- Purpose: hold the lower edge of an excavator's engine bonnet to the deck. Three per machine, 1,800 a year.
- Datum: the upright slewing axis, and z from the ground.
- Deck: steel plate, top at z 805, reaching out to radius 1,114 mm.
- Bonnet: 2 mm sheet, curved about the axis with its inner face at radius 1,108 mm. It has an 11 mm hole for an M10 bolt at z 1,070, reached only from outside.
- A skirt with its inner face at radius 1,114 mm stands outside, up to z 1,035.
- Load: a person leaning on the bonnet, 500 N inward at the hole.
- Engine vibration, damp and dust.

Only the outside of the bonnet can be reached, so the stay has to hold the thread. A sawn length of 40 × 10 mm S355 flat bar is enough, welded upright on the deck. It is 290 mm long with an M10 thread 25 mm below its top, and the 10 mm thickness gives one diameter of thread.

Leaning on the bonnet bends it at the foot: 500 N × 265 mm = 133 Nm over a modulus of 667 mm³, or 200 MPa, below the steel's yield. The weld carries the same moment, so it must be a 5 mm fillet all round the foot: its outer run then takes 133 Nm / 10 mm = 13.3 kN over 40 × 3.5 mm, or 95 MPa. That run lies in the 6 mm gap behind the skirt, so the stays must be welded on before the skirt is. A weld from the inside alone is too weak.

The bar is flat and the bonnet is curved. Its outer face is set at radius 1,107.8 mm, so its two edges just reach the sheet and the bolt has almost no gap to pull in. It also clears the skirt by 6 mm. There is no bend or bracket to make, only a saw cut and one tapped hole.

CAD program (CadQuery, mm):

```python
"""Bonnet stay. z is from the ground; x = 0 is the middle of the bar's thickness, 1,102.8 mm from the slewing axis, and +x points outward."""

import cadquery as cq

BASE_Z = 780
BASE_T = 25
DECK_TOP = BASE_Z + BASE_T
STAY_Z = 1070

t = 10

result = (
    cq.Workplane("YZ", origin=(-t / 2, 0, 0))
    .center(0, (STAY_Z + 25 + DECK_TOP) / 2)
    .rect(40, STAY_Z + 25 - DECK_TOP)
    .extrude(t)
    .cut(cq.Workplane("YZ", origin=(-t / 2, 0, STAY_Z)).circle(10 / 2).extrude(t))
)
```
